The plastic socket of an above-knee prosthesis is clamped between an adapter below and this part inside. Measurements are from the centre of the socket's floor.

- Floor: polypropylene, 5 mm thick, flat over just more than 58 mm before the wall rises. It should see no more than about 6 MPa, since it creeps.
- Screws: four countersunk M5, heads 11.2 mm wide, on a 42 mm circle, tightened from inside.
- Round each screw a metal sleeve, 8 mm outside and 5.3 mm inside, passes through the floor and takes the preload against this part.
- Bending moment from the leg: 100 N m.
- A foam pad is glued on top, under the end of the limb, so nothing may stand up.
- Sweat.

Pressure on the plastic sets the diameter. A moment of 100 N m on a round face of 58 mm gives 100,000 / 19,155 = 5.2 MPa, inside the limit. A 54 mm plate would give 6.5 MPa. The floor has no room for more than 58.

So the part is a plain disc, turned from 6061 bar, drilled and then anodised. Aluminium is light and doesn't creep under the screws as a plastic plate would. But left bare, it would pit in the sweat that gathers at the bottom of the socket, soonest round the steel screws. So it is anodised about 15 µm thick and sealed, after drilling, so that the holes and countersinks are coated too. About half of that layer grows outward, which narrows a hole by some 0.015 mm, and the M5 screws have 0.5 mm of play there.

It is 5 mm thick. The countersinks go 2.85 mm deep and open to 11.2 mm, so the heads end flush under the foam, and 2.15 mm of straight hole remains below them. The holes are 5.5 mm, and the 8 mm sleeves bear on the face round them, which closes the metal path from screw head to adapter.

On the 42 mm circle the countersinks stay 2.4 mm inside the rim. Both edges have a 0.4 mm chamfer, so that they don't cut into the plastic.

The model, in OpenSCAD:

```openscad
// Socket plate, anodised 0.015 mm thick and sealed after drilling.

$fn = 96;

LEAD = 0.4;

SOCKET_PCD = 42;
SOCKET_PLATE_D = 58;
SOCKET_PLATE_T = 5;

SCREW_D = 5.5;
SCREW_LEAD = 2.85;

eps = 0.01;

// What the tools take out of a screw hole, from its mouth down.
module screw_bore() {
    r = SCREW_D / 2;
    depth = SOCKET_PLATE_T + 0.5;
    rotate_extrude()
        polygon([
            [0, eps],
            [r + SCREW_LEAD + eps, eps],
            [r, -SCREW_LEAD],
            [r, -depth],
            [0, -depth]
        ]);
}

module plate_blank() {
    r = SOCKET_PLATE_D / 2;
    rotate_extrude($fn = 192)
        polygon([
            [0, 0],
            [r - LEAD, 0],
            [r, LEAD],
            [r, SOCKET_PLATE_T - LEAD],
            [r - LEAD, SOCKET_PLATE_T],
            [0, SOCKET_PLATE_T]
        ]);
}

difference() {
    plate_blank();
    for (a = [45 : 90 : 315])
        rotate([0, 0, a])
            translate([SOCKET_PCD / 2, 0, SOCKET_PLATE_T])
                screw_bore();
}
```
